Twenty-four data cables leave a patch panel toward the rear, and each needs its own hold, so that its weight does not hang on the jack. Sizes in mm, y back from the panel's front, z up from its bottom edge.

- Carrier: a round 6.5 rod along y 102, z 11.5. At x ±216.5 from the centre it turns forward into two arms, with a centreline radius of 6.5. This part must not roll, slide or lift on it.
- Cables: 5 to 7.5 thick, at 17.4 pitch, running front to back. Each is pressed in from above by thumb, with under 25 N, stays in and is not crushed. Any cable can also be tied down.
- Load: 30 N over all cables.
- Room: 450 wide, z 0 to 44, y up to 130.
- Surroundings: indoors; plastics rated V-0.
- Quantity: 30,000 a year.

PA6 V0 is chosen because the fingers bend at every use. The rail is injection moulded round the rod, in one piece with all 24 clips. It encloses both bends, so it cannot roll or slide, and needs no fixings.

Each clip has a 9 mm seat, which leaves a 7.5 mm cable loose. Its two fingers close to a throat of about 4.2 mm in the middle, which keeps a 5 mm cable in. At both ends the throat opens to 6.6 mm, so that a thick cable starts easily. The fingers taper from 1.2 to 1 mm to spread the bending. Thumb force is still to be tested.

Behind each seat an 8 mm wide tongue takes a cable tie, and its downturned end keeps the tie on. The base is cored from below, with 3 mm straps left under the rod between clips. Four notches are left by the pins that hold the rod in the mould.

The model, in CadQuery:

```python
"""Clip rail."""

import math

import cadquery as cq

PORTS, PITCH = 24, 17.4
PORT_X = {n: (n - (PORTS + 1) / 2) * PITCH for n in range(1, PORTS + 1)}
ROD_D, ROD_R, ROD_Z, ROD_Y, ARM_X = 6.5, 6.5, 11.5, 102, 216.5
HEEL_X = 214.5
TIP_Y = 12
ROD_PATH = [(-HEEL_X, TIP_Y), (-ARM_X, ROD_Y), (ARM_X, ROD_Y), (HEEL_X, TIP_Y)]
DRAFT, WALL = 0.5, 1.5
RAIL_X, RAIL_Y, RAIL_D, RAIL_BOTTOM, RAIL_TOP = 222.5, 96, 12, 6.5, 16.5
ELBOW_L, ELBOW_W, ELBOW_R = 12, 11, 11.5
SEAT_R, HIGH_SEAT, LOW_SEAT = 4.5, 24.5, 21.5
KNEE, NOSE, TIP, WAIST = 5.3, (0.9, 8.9), (6.6, 12.5), (4.5, 9)  # a finger's inner face and its back, from the seat's centre
ROOT_T, KNEE_T, TIP_T, ROOT_DROP = 1.2, 1, 1.2, 3  # it tapers, to bend evenly as a cable of up to 8 passes
KNEE_R, NOSE_R, TIP_R, VALLEY_R = 2, 2, 0.4, 1.5
MOUTH_W, MOUTH_L, MOUTH_ANGLE = 6.6, 4, 20  # the throat at a clip's ends; between them it closes to 4.2, for thin cables
TIE_W, TIE_L, TIE_STEP, TIE_RIM, TIE_R = 8, 8, 1, 1.4, 2  # tongue for a cable tie, a step below and behind each seat
TIE_END, TIE_WALL = 2.5, 1.2  # its downturned end, and its walls
NOTCH_PORTS, NOTCH_W, NOTCH_D = (3, 9, 16, 22), 5.5, 4  # left by the pins that hold the rod in the mould
NOTCH_FOOT, STRAP_W = 9, 3  # the front wall runs on under each notch, and a strap passes under the rod between two clips
SEAT = {n: HIGH_SEAT if n % 2 else LOW_SEAT for n in PORT_X}
RAIL_BACK = RAIL_Y + RAIL_D


def front(y):
    """Workplane seen from the front (x, z); its normal points forward."""
    return cq.Workplane("XZ", origin=(0, y, 0))


def rounded(line, points, radii, inset=0):
    """Draws on through the inner corners of a polyline, each with its radius, moved to the right by inset."""
    points = [cq.Vector(p) for p in points]
    for before, corner, after, r in zip(points, points[1:], points[2:], radii):
        a, b = (before - corner).normalized(), (after - corner).normalized()
        bisector, half = (a + b).normalized(), a.getAngle(b) / 2
        shift = math.copysign(inset, a.cross(b).z)
        corner = corner + bisector * (shift / math.sin(half))
        r -= shift
        start, end = corner + a * (r / math.tan(half)), corner + b * (r / math.tan(half))
        middle = corner + bisector * (r / math.sin(half) - r)
        line = line.lineTo(start.x, start.y).threePointArc((middle.x, middle.y), (end.x, end.y))
    return line


def make_support_rod():
    path = rounded(cq.Workplane("XY", origin=(0, 0, ROD_Z)).moveTo(*ROD_PATH[0]), ROD_PATH, (ROD_R, ROD_R))
    path = path.lineTo(*ROD_PATH[-1])
    heel = cq.Plane(origin=(-HEEL_X, TIP_Y, ROD_Z), xDir=(0, 0, -1), normal=(HEEL_X - ARM_X, ROD_Y - TIP_Y, 0))
    return cq.Workplane(heel).circle(ROD_D / 2).sweep(path)


def clip_mouth(seat):
    """The wedges by which a clip's throat widens toward its ends."""
    wide = MOUTH_W / 2
    narrow = wide - MOUTH_L * math.tan(math.radians(MOUTH_ANGLE))
    return (
        cq.Workplane("XY", origin=(0, 0, seat + KNEE))
        .polyline([(-wide, RAIL_Y), (wide, RAIL_Y), (narrow, RAIL_Y + MOUTH_L), (-narrow, RAIL_Y + MOUTH_L)])
        .close()
        .extrude(TIP[1] - KNEE)
        .mirror("XZ", (0, ROD_Y, 0), union=True)
    )


def clip_fingers(seat):
    """Two fingers around a round seat, narrowing toward the back."""
    inner = [cq.Vector(x, seat + z) for x, z in ((SEAT_R, 0), (SEAT_R, KNEE), NOSE, TIP)]
    _, knee, nose, tip = inner
    back, foot = SEAT_R + ROOT_T, RAIL_TOP - TIP_R
    along = (tip - nose).normalized()
    outer = [tip + cq.Vector(along.y, -along.x) * TIP_T, cq.Vector(WAIST[0], seat + WAIST[1]), knee + cq.Vector(KNEE_T, 0),
             cq.Vector(back, seat - ROOT_DROP), cq.Vector(back + VALLEY_R, foot)]
    right = inner + outer
    left = [cq.Vector(-p.x, p.y) for p in reversed(right)]
    radii = (KNEE_R, NOSE_R, TIP_R, TIP_R, TIP_R, KNEE_R, VALLEY_R)
    down = (outer[-1] - outer[-2]).normalized()
    sections = []
    for y in (RAIL_Y, RAIL_BACK):
        inset = (y - RAIL_Y) * math.tan(math.radians(DRAFT))
        r = SEAT_R + inset
        # each foot moves square to its finger's back, and ends inside the beam
        toe = outer[-1] + cq.Vector(down.y, -down.x) * inset
        section = rounded(front(y).moveTo(r, seat), right, radii, inset).lineTo(toe.x, toe.y).lineTo(-toe.x, toe.y)
        section = (
            rounded(section, left, radii[::-1], inset)
            .lineTo(-r, seat)
            .threePointArc((0, seat - r), (r, seat))
            .close()
        )
        sections.append(section.val())
    return cq.Solid.makeLoft(sections, True)


def cable_clip(seat):
    """A round seat between two fingers, and the tongue behind it."""
    tongue_h = seat - SEAT_R - TIE_STEP + TIE_RIM
    cradle = cq.Solid.makeCone(
        SEAT_R, SEAT_R + TIE_L * math.tan(math.radians(DRAFT)), TIE_L,
        cq.Vector(0, RAIL_BACK, seat - TIE_STEP), cq.Vector(0, 1, 0),
    )
    return (
        front(RAIL_BACK)
        .center(0, tongue_h / 2)
        .rect(TIE_W, tongue_h)
        .extrude(-TIE_L, taper=DRAFT)
        .faces(">Y").edges(">Z").fillet(TIE_R)
        .cut(cradle)
        .union(clip_fingers(seat))
        .cut(clip_mouth(seat))
    )


def tongue_cores(n):
    """Each tongue is cored from behind; under a high clip the core runs on over the rod."""
    ceiling, cores = SEAT[n] - SEAT_R - TIE_STEP - TIE_WALL, []
    steps = [(ROD_Z + TIE_WALL, RAIL_BACK - WALL)]
    if SEAT[n] == HIGH_SEAT:
        steps.append((ROD_Z + ROD_D / 2 + TIE_WALL, RAIL_Y + (NOTCH_D if n in NOTCH_PORTS else 0) + WALL))
    start = RAIL_BACK + TIE_L
    for floor, end in steps:
        # each step starts where the last one ends, as narrow as the draft has made it there
        inset = (RAIL_BACK + TIE_L - start) * math.tan(math.radians(DRAFT))
        section = (
            cq.Sketch()
            .rect(TIE_W - 2 * TIE_WALL - 2 * inset, ceiling - floor - 2 * inset)
            .vertices()
            .fillet(round(TIP_R - inset, 8))
        )
        core = (
            cq.Workplane("XZ", origin=(PORT_X[n], start, (floor + ceiling) / 2))
            .placeSketch(section)
            .extrude(start - end, taper=DRAFT)
        )
        cores += core.solids().vals()
        start = end
    return cores


def rail_hollows():
    """All that is cored from below: a pocket under each clip, and the gap where its tie passes."""
    pockets = (RAIL_Y + WALL, PITCH - STRAP_W, RAIL_D - 2 * WALL), (RAIL_BACK, TIE_W + 2 * WALL, TIE_L - TIE_END)
    hollows = []
    for y, width, length in pockets:
        pocket = (
            cq.Workplane("XY", origin=(0, 0, RAIL_BOTTOM))
            .pushPoints([(x, y + length / 2) for x in PORT_X.values()])
            .rect(width, length)
            .extrude(ROD_Z - RAIL_BOTTOM, taper=DRAFT)
        )
        hollows += pocket.solids().vals()
    return hollows


def rail_notches():
    """The notches through which the rod shows."""
    notches = []
    for n in NOTCH_PORTS:
        notch = (
            front(RAIL_Y)
            .center(PORT_X[n], (NOTCH_FOOT + SEAT[n]) / 2)
            .rect(NOTCH_W, SEAT[n] - NOTCH_FOOT)
            .extrude(-NOTCH_D, taper=DRAFT)
        )
        notches += notch.solids().vals()
    return notches


clips = {seat: cable_clip(seat) for seat in (HIGH_SEAT, LOW_SEAT)}
cores = [core for n in PORT_X for core in tongue_cores(n)]
hollows, notches, rod = rail_hollows(), rail_notches(), make_support_rod()
beam = (
    front(RAIL_Y)
    .center(0, RAIL_TOP / 2)
    .rect(2 * RAIL_X, RAIL_TOP)
    .extrude(-RAIL_D, taper=DRAFT)
    .faces(">Y").edges("<X or >X").fillet(ELBOW_R)
)
elbows = (
    front(RAIL_Y)
    .center(0, RAIL_TOP / 2)
    .pushPoints([(-RAIL_X + ELBOW_W / 2, 0), (RAIL_X - ELBOW_W / 2, 0)])
    .rect(ELBOW_W, RAIL_TOP)
    .extrude(ELBOW_L, taper=DRAFT)
)
row = [clips[SEAT[n]].val().moved(cq.Location((x, 0, 0))) for n, x in PORT_X.items()]
rail = (
    beam.union(elbows)
    .union(cq.Workplane().newObject(row))
    .cut(cq.Workplane().box(3 * RAIL_X, 3 * RAIL_Y, 2 * RAIL_BOTTOM))
    .cut(cq.Workplane().newObject(hollows + cores))
    .cut(cq.Workplane().newObject(notches))
    .cut(rod)
)

result = rail
```
